The plastic cap over a robot joint's electronics meets its cast housing on a slanted joint, and this part keeps coolant spray out there. The housing is a cylinder 150 mm across outside and 142 mm inside, cut at 17° to the square, and the cap's lip, 2 mm wide at the outer edge, stops 2.2 mm above that rim when its six screws are tight. The cap is taken off for service, must not be bent by the sealing force, and leaves the joint's edge in plain view; 400 are needed a year.

A slanted cut through a cylinder is an ellipse, so a round ring wouldn't follow the rim. The long axis is stretched by 1 / cos 17° = 1.046.

The material is closed-cell foam, as open cells would soak up coolant, and the cap is thin plastic that firm rubber would bow between the screws. It starts 3 mm thick and is squeezed to 2.2 mm, or by 27 %, which takes up the unevenness of a casting and a moulding.

The outline is 156.4 × 149.6 mm. On the rim it stays 0.2 mm inside the skin, and its inner edge stops 0.1 mm short of the housing's bore. That makes it 3.7 mm wide at the narrowest, nearly the whole rim, so the lip still finds foam if the cap sits slightly off.

Its edges are square to the slanted rim, not in line with the skin, so over the 2.2 mm they lean 2.2 × sin 17° = 0.6 mm toward the low side. There the top edge stands 0.4 mm out of the skin and shows as a thin line. On the high side it lies 0.8 mm inside, and the lip rests on 1.2 mm of foam. So the ring must be laid flush with the skin on the high side, 0.2 mm further up: the top edge then stands only 0.2 mm out on the low side, and the lip rests on 1.4 mm on the high side.

It is laser cut from flat sheet. The seal is still to be tested with spray.

The model, in FreeCAD:

```python
"""Large gasket."""

import math

import FreeCAD as App
import Part
from FreeCAD import Vector

GASKET_T = 3

d, slope, wall = 150, 17, 4
r = d / 2

stretch = 1 / math.cos(math.radians(slope))


def elliptic_disc(radius):
    ellipse = Part.Ellipse(Vector(0, 0, 0), radius * stretch, radius)
    return Part.Face(Part.Wire(ellipse.toShape())).extrude(Vector(0, 0, GASKET_T))


gasket = elliptic_disc(r - 0.2).cut(elliptic_disc(r - wall + 0.1))

result = gasket
Part.show(result)
```
